The front ball bearing of a servo motor sits in an aluminium hub and must hold the shaft endways. This part keeps its outer ring on the shoulder. Sizes in mm, from the outer ring's end face.

- Bearing 35 x 80 x 21. The outer ring's face runs from radius 32.8 to 40; the seal inside that must not be touched.
- The hub's face may be set a little below the ring. It has four M4 threads at radius 46, at 0°, 90°, 180° and 270°, in bosses that reach to radius 51.
- Thrust: 336 N either way, without play, from cold to 120 °C.
- Room: 4 thick and Ø118, or 7 thick at the screw heads; the winding begins beyond.
- A Ø44 shaft collar turns inside.
- 5,000 a year.

A flat ring can do this if it works as a spring. The hub's face is set 0.2 below the bearing ring, and four M4 screws bend the plate down onto it. I estimate that this presses the ring home with about 2 kN, six times the thrust. Over 100 K the aluminium hub outgrows the 21 mm ring by only 0.025, so most of the 0.2 remains when hot.

It is S355, 2.5 thick, pierced and blanked at one stroke and zinc plated. Nothing needs machining, because the pre-load comes from the step in the hub.

The bore is 70, so the plate bears on the outer ring from radius 35 outwards and stays 2 clear of the seal. The outside is 105, which covers the bosses, and the 4.5 holes give the M4 screws some play.

CAD program (FreeCAD, mm):

```python
"""Clamp plate."""

import math
import FreeCAD as App
import Part
from FreeCAD import Vector

FRONT_LIP_D = 70
CLAMP_D = 105
CLAMP_T = 2.5
CLAMP_AT = 46
CLAMP_HOLE = 4.5
CLAMP_ANGLES = (0, 90, 180, 270)  # each head stands between two coil ends


def polar(radius, angle):
    return radius * math.cos(math.radians(angle)), radius * math.sin(math.radians(angle))


CLAMP_SCREWS = [polar(CLAMP_AT, angle) for angle in CLAMP_ANGLES]

plate = Part.makeCylinder(CLAMP_D / 2, CLAMP_T)
plate = plate.cut(Part.makeCylinder(FRONT_LIP_D / 2, CLAMP_T))
for x, y in CLAMP_SCREWS:
    plate = plate.cut(Part.makeCylinder(CLAMP_HOLE / 2, CLAMP_T, Vector(x, y, 0)))

result = plate
Part.show(result)
```
